This upright wall divides a robot's control cabinet into a sealed front bay and a ventilated rear bay. Positions are (across, up) in mm from the middle of the floor's underside. The wall fills 720 mm across, from 3 to 831 up, and is welded in.

Units on M6 screws, at these offsets from their centres:
- drive, 24 kg, at (0, 500): ±285, ±119. Its foot is 600 × 256; fins of 542 × 150 must reach the rear air.
- computer (−170, 730): ±135, ±64
- power supply (200, 730): ±55, ±64
- contactors (230, 230): ±55, ±54
- mains terminals (0, 217): ±25, ±51
- on the rear side, braking resistor (−170, 730): ±165, ±40

Cable grommets need 70 mm holes at (120, 130), (315, 672) and (75, 705). An earth wire needs a stud. Fitters reach each unit from its own side only. 200 a year.

All units hang on one flat sheet, so I keep it flat: 3 mm DC01, cut by laser, and powder coated once it is welded in.

Nobody can hold a nut behind the wall. The 24 screw places therefore get 8.7 mm holes for self-clinching M6 nuts, pressed in from the side away from each unit. An M6 stud takes the earth wire. Powder coat insulates and clogs threads, so before coating, silicone plugs go through all 24 nuts from the front, and a cap goes over the stud. A masking disc of 16 mm lies round the stud on the front, where the wire's terminal needs bare steel.

The drive is the heaviest unit. With its centre of gravity about 110 mm out, 235 N × 110 / 238 puts some 110 N on the upper pair of screws, which is little for 3 mm sheet.

Its fins pass through a window of 560 × 160 mm, with 9 mm to spare at the ends and 5 above and below. The drive's foot overlaps the window by 20 mm at the ends and 48 above and below, and so covers it again. Metal to metal it wouldn't seal it: its screws are up to 570 mm apart, and the fans blow on the joint. So a self-adhesive strip of soft closed-cell foam, 10 mm wide and 2 thick, goes round the window under the foot. It is stuck on after coating, as the oven would spoil it. The nearest screws are 29 mm outside it; there the foam is squeezed hard, and between them it fills gaps of just under 2 mm. Along the window, the welded wall may therefore bow by 1 mm at most, which is checked with a straightedge before the drive goes in.

CAD program (build123d, mm):

```python
"""Cabinet wall. x runs forward from the floor's rear edge, y across from its middle, z up from its underside."""

import math
from collections import namedtuple
from build123d import *

X, Y, Z = Vector(1, 0, 0), Vector(0, 1, 0), Vector(0, 0, 1)
O = Vector(0, 0, 0)
CUT = Mode.SUBTRACT
LEAD_IN = 0.6
CLEAR = {3: 3.4, 4: 4.5, 5: 5.5, 6: 6.6, 8: 9, 10: 11, 12: 13.5, 16: 17.5, 20: 22, 24: 26}
CLINCH = {6: (8.7, 11, 4)}  # self-clinching nuts: hole, body, height
CAB_W, CAB_D, CAB_H, CAB_WALL_X, FLOOR_T, SKIN = 724, 631, 833, 236, 3, 2
DOOR_X = CAB_D + 12.5
Seat = namedtuple("Seat", "at up d depth fit inner tool", defaults=(False, 0, 20))  # a round face or bore, from its floor
Flat = namedtuple("Flat", "at up w l depth tool turned", defaults=(20, 0))  # a milled face; its corners have the cutter's radius
Holes = namedtuple("Holes", "points up d depth thread well ream pitch blind", defaults=(0, None, False, 0, False))  # well: a counterbore (d, height) above the mouth


def on(at, up):
    return Plane(Vector(at), x_dir=Y if abs(up.X) > 0.1 else X, z_dir=up)


def grid(at, up, us, vs=(0,)):
    return tuple(on(at, up).from_local_coords((u, v, 0)) for u in us for v in vs)


def both(size):
    return (-size / 2, size / 2)


def shifted(points, by):
    return tuple(p + by for p in points)


def cleared(points, up, m, depth, well=None):
    return Holes(tuple(points), up, CLEAR[m], depth, 0, well)


def across(axis, level):
    """The sketch plane square to an axis: (y, z) across X, (x, z) across Y, (x, y) across Z."""
    return Plane.YZ.offset(level) if axis == X else Plane.XZ.offset(-level) if axis == Y else Plane.XY.offset(level)


def corners(points, r):
    """The circles that round the corners of an anticlockwise polygon; a hollow corner has a negative radius."""
    circles = []
    for before, here, after in zip([points[-1], *points], points, [*points[1:], points[0]]):
        p, radius = Vector(here[:2]), here[2] if len(here) > 2 else r
        a, b = (Vector(before[:2]) - p).normalized(), (Vector(after[:2]) - p).normalized()
        centre = p + (a + b).normalized() * (radius / math.sin(math.acos(a.dot(b)) / 2))
        circles.append((centre.X, centre.Y, math.copysign(radius, b.cross(a).Z)))
    return circles


def oblong(us, vs, r):
    return corners([(us[0], vs[0]), (us[1], vs[0]), (us[1], vs[1]), (us[0], vs[1])], r)


def outline(plane, circles):
    """A sketch of tangents and arcs, anticlockwise round circles (u, v, radius)."""
    normals = []
    for (u0, v0, r0), (u1, v1, r1) in zip(circles, [*circles[1:], circles[0]]):
        normals.append(math.atan2(v1 - v0, u1 - u0) - math.acos((r0 - r1) / math.hypot(u1 - u0, v1 - v0)))
    spot = lambda c, a: (c[0] + c[2] * math.cos(a), c[1] + c[2] * math.sin(a))
    edges = []
    for k, c in enumerate(circles):
        a, b = normals[k - 1], normals[k]
        sweep = (b - a) % math.tau if c[2] > 0 else -((a - b) % math.tau)
        edges += [Edge.make_three_point_arc(spot(c, a), spot(c, a + sweep / 2), spot(c, b)), Edge.make_line(spot(c, b), spot(circles[(k + 1) % len(circles)], b))]
    with BuildSketch(plane) as sketch:
        make_face(edges)
    return sketch.sketch


def slab(axis, circles, a, b, edges=(0, 0), draft=0, bevel=0, mode=Mode.ADD):
    """Extrudes an outline from a to b, and rounds its edges there; with a bevel, they are chamfered first."""
    with BuildPart() as feature:
        extrude(outline(across(axis, a), circles), abs(b - a), dir=axis * math.copysign(1, b - a), taper=draft)
        level = lambda h: [e for e in feature.edges() if all(abs((e @ t).dot(axis) - h) < 0.01 for t in (0, 0.5, 1))]
        if bevel:
            chamfer(level(a) + level(b), bevel)
            fillet([e for h in (a, a + bevel, b - bevel, b) for e in level(h)], edges[0])
        else:
            for h, r in zip((a, b), edges):
                if r:
                    fillet(level(h), r)
    add(feature.part, mode=mode)


def block(xs, ys, zs, mode=Mode.ADD):
    with Locations(tuple(sum(s) / 2 for s in (xs, ys, zs))):
        Box(*(abs(s[1] - s[0]) for s in (xs, ys, zs)), mode=mode)


def boss(points, up, d, length, draft=0, mode=Mode.ADD):
    with BuildSketch(*[on(p, up) for p in ([points] if isinstance(points, Vector) else points)]) as sketch:
        Circle(d / 2)
    extrude(sketch.sketch, length, taper=draft, mode=mode)


def spun(at, up, profile, mode=Mode.ADD):
    """Revolves (radius, height) or (radius, height, fillet) about up."""
    out = on(at, up).x_dir
    with BuildSketch(Plane(Vector(at), x_dir=out, z_dir=out.cross(up))) as sketch:
        with BuildLine():
            Polyline(*[p[:2] for p in profile], close=True)
        make_face()
        for p in profile:
            if len(p) > 2:
                fillet(sketch.vertices().sort_by_distance((*p[:2], 0))[0], p[2])
    revolve(sketch.sketch, Axis(at, up), mode=mode)


def cutter(cut):
    """What one machining feature takes away, about its own origin."""
    with BuildPart() as room:
        if isinstance(cut, Flat):
            with BuildSketch():
                RectangleRounded(cut.w, cut.l, cut.tool / 2, cut.turned)
            extrude(amount=cut.depth)
        elif isinstance(cut, Seat):
            r, h = cut.d / 2, cut.depth
            mouth = [(r, h - LEAD_IN), (r + LEAD_IN, h)] if cut.fit else [(r, h)]
            spun(O, Z, [(cut.inner / 2, 0), (r, 0), *mouth, (cut.inner / 2, h)])
        else:
            r = cut.d / 2
            core = r - cut.pitch / 2
            run_out = [(core, -cut.thread), (r, -cut.thread)] if cut.thread else []
            tip = [(0, -cut.depth - 0.6 * core), (core, -cut.depth), *run_out] if cut.blind else [(0, -cut.depth), (r, -cut.depth)]
            mouth = [(r, 0), (cut.well[0] / 2, 0), (cut.well[0] / 2, cut.well[1]), (0, cut.well[1])] if cut.well else [(r, 0), (0, 0)]
            spun(O, Z, tip + mouth)
    return room.part


def machine(cuts):
    rooms = []
    for cut in cuts:
        room = cutter(cut)
        rooms += [on(p, cut.up).location * room for p in (cut.points if isinstance(cut, Holes) else [cut.at])]
    if rooms:
        add(rooms, mode=CUT)


def clinched(points, up, m, t):
    """Holes in sheet, with self-clinching nuts behind them."""
    return Holes(tuple(points), up, CLINCH[m][0], t)


GROMMET_D = 70
Unit = namedtuple("Unit", "at up size kg")
WALL_IN = CAB_WALL_X + FLOOR_T
UNITS = {
    "Drive unit": Unit(Vector(WALL_IN, 0, 500), X, (600, 220, 220), 24),
    "Computer": Unit(Vector(WALL_IN, -170, 730), X, (300, 110, 200), 6),
    "Power supply": Unit(Vector(WALL_IN, 200, 730), X, (140, 110, 130), 2),
    "Contactor unit": Unit(Vector(WALL_IN, 230, 230), X, (140, 90, 110), 3),
    "Mains terminals": Unit(Vector(WALL_IN, 0, 217), X, (80, 84, 70), 0.6),
    "Braking resistor": Unit(Vector(CAB_WALL_X, -170, 730), -X, (360, 62, 70), 3),  # in the fans' outgoing air; a driver reaches its screws through the vent slots
    "Transformer": Unit(Vector(120, 0, FLOOR_T), Z, (170, 440, 260), 48),
}
WALL_PORTS = {"Lower wall grommet": (Vector(CAB_WALL_X, 120, 130), (13, 13)), "Upper wall grommet": (Vector(CAB_WALL_X, 315, 672), (13, 6)),
              "Middle wall grommet": (Vector(CAB_WALL_X, 75, 705), (5, 8.5))}  # and their two bores
HOOD_IN = CAB_W / 2 - SKIN


def unit_holes(unit):
    return cleared(grid(unit.at + unit.up * 4, unit.up, both(unit.size[0] - 30), both(unit.size[1] + 18)), unit.up, 6, 4)


def unit_nuts(names):
    return tuple(clinched(shifted(unit_holes(u).points, u.up * -4), u.up, 6, FLOOR_T) for u in map(UNITS.get, names))


EARTH_STUDS = {  # one for each wire
    "wall": Holes((Vector(WALL_IN, -110, 300),), X, 6, FLOOR_T), "door": Holes((Vector(DOOR_X - SKIN, 280, 420),), -X, 6, SKIN), "rear floor": Holes((Vector(110, -300, FLOOR_T),), Z, 6, FLOOR_T),
    "front": Holes((Vector(CAB_D - SKIN, 280, 150),), -X, 6, SKIN), "hood": Holes((Vector(SKIN, -300, 120),), X, 6, SKIN),
}
CABINET_WALL_CUTS = (*unit_nuts(list(UNITS)[:-1]), EARTH_STUDS["wall"])  # the threads, and 16 mm round the stud on the front, are masked before coating
cuts = CABINET_WALL_CUTS

with BuildPart() as wall:
    block((CAB_WALL_X, WALL_IN), both(2 * HOOD_IN), (FLOOR_T, CAB_H - SKIN))
    boss([at for at, _ in WALL_PORTS.values()], X, GROMMET_D, FLOOR_T, mode=CUT)
    slab(X, oblong(both(560), (420, 580), 8), CAB_WALL_X, WALL_IN, mode=CUT)  # the fans blow on the drive's heat sink; a foam strip, 10 x 2, is stuck round the window after coating
    machine(cuts)

result = wall.part
```
